A standby generator must show its ratings and serial number for as long as it stands outdoors. The plate that carries them sits on the steel end cover of the fuel tank.

- The cover is 3 mm thick, flat and painted.
- It has four holes of 4.3 mm at the corners of a rectangle 180 mm wide and 80 mm high. The middle of that rectangle is the datum.
- The flat ends 61 mm above the datum and 142 mm to one side of it, where the cover bends.
- The text is marked later and differs on each unit. It needs a field of at least 150 x 60 mm.
- Rain, sun, diesel fuel and cleaning agents reach the plate. It carries no load.
- 400 a year.

The plate only has to stay flat, legible and in place. I cut it from 1 mm aluminium 5052-H32, which resists weather and fuel, and anodise it dark grey, 15 µm thick, so that marking shows light on dark.

It measures 200 x 100 mm. That puts the four 4.3 mm holes 10 mm in from the edges, which leaves almost 8 mm of metal beside each and keeps a 7 mm rivet head well inside the outline. The top edge lies 50 mm above the middle, 11 mm short of the cover's bend, so the plate lies on flat metal everywhere.

Rivets of 4 mm suit the holes and grip 1 + 3 = 4 mm. They can't shake loose, and nobody needs to take the plate off. Corners of 4 mm radius don't catch a sleeve or a cleaning cloth. A laser cuts outline and holes in one go, so no die is needed.

CAD program (CadQuery, mm):

```python
"""Rating plate."""

import cadquery as cq

PLATE_W, PLATE_H, PLATE_T, PLATE_RIVET_IN = 200, 100, 1, 10
RIVET_HOLE = 4.3  # for rivets of 4, with room for the coat

result = (
    cq.Workplane("YZ")
    .rect(PLATE_W, PLATE_H)
    .extrude(-PLATE_T)
    .edges("|X")
    .fillet(4)
    .cut(
        cq.Workplane("YZ")
        .rarray(PLATE_W - 2 * PLATE_RIVET_IN, PLATE_H - 2 * PLATE_RIVET_IN, 2, 2)
        .circle(RIVET_HOLE / 2)
        .extrude(-PLATE_T)
    )
)
```
